Three equal bars, stacked end to end in an upright steel channel, block the drawers of a desk cabinet. Each is as long as the drawers' spacing, 152 mm. Distances below are from the bar's top end.

- The channel is 29.6 mm wide and 18.8 mm deep inside. The bars can slide 14 mm down and back up, and move up to 11 mm each time a drawer is used, without oil.
- Two steel pins, 8 mm in diameter and 30 mm long, stand 13 mm out towards the drawers, 10 mm from each end. A ramp on the drawer pushes the upper one down, and a blocked drawer pushes them sideways.
- A nut 7.9 mm across, with a screw through it, stands 3.6 mm into the channel from the drawers' side. It is 55 mm down when the bar is up and 41 mm down when the bar is at its lowest.
- A light spring of 10 to 15 N lifts the stack.
- 2,400 a year.

Dry sliding under a light spring calls for low friction and little weight, so the bar is acetal. It is sawn from strip to 152 mm, 28 mm wide and 18 mm thick, which leaves 1.6 mm of play in the channel's width and 0.8 mm in its depth.

The pin holes go right through and are drilled and reamed to 7.95 mm. The 8 mm pins press in and need no other fixing, and the thickness of the bar holds them upright when a blocked drawer pushes.

The nut would catch a plain bar, so a notch is milled across the face towards the drawers, 26 mm long and 5 mm deep, from 35 to 61 mm down. Over the whole travel it leaves 2 mm above and below the nut and more than 1 mm behind the screw's tip. Notch and holes are cut in one set-up, which keeps them in line.

The model, in CadQuery:

```python
"""Lock bar."""

import cadquery as cq

PITCH = 152
SLIDE_DROP = 117
BAR_W, BAR_T, BAR_DROP, BAR_STROKE, BAR_SPARE, NOTCH_W, NOTCH_DEPTH = 28, 18, 62, 11, 3, 26, 5
PIN_HOLE = 7.95
PIN_IN = 10
BAR_TRAVEL = BAR_STROKE + BAR_SPARE
NOTCH_DROP = SLIDE_DROP - BAR_DROP - BAR_TRAVEL / 2


def bar_pins(length):
    return [(0, -PIN_IN), (0, PIN_IN - length)]


def make_bar(length):
    return (
        cq.Workplane("XY")
        .center(0, -length / 2)
        .rect(BAR_W, length)
        .extrude(BAR_T)
        .cut(cq.Workplane("XY").pushPoints(bar_pins(length)).circle(PIN_HOLE / 2).extrude(BAR_T))
    )


notch = (  # passes the slide's nut and screw
    cq.Workplane("XY", origin=(0, -NOTCH_DROP, BAR_T))
    .rect(BAR_W, NOTCH_W)
    .extrude(-NOTCH_DEPTH)
)

result = make_bar(PITCH).cut(notch)
```
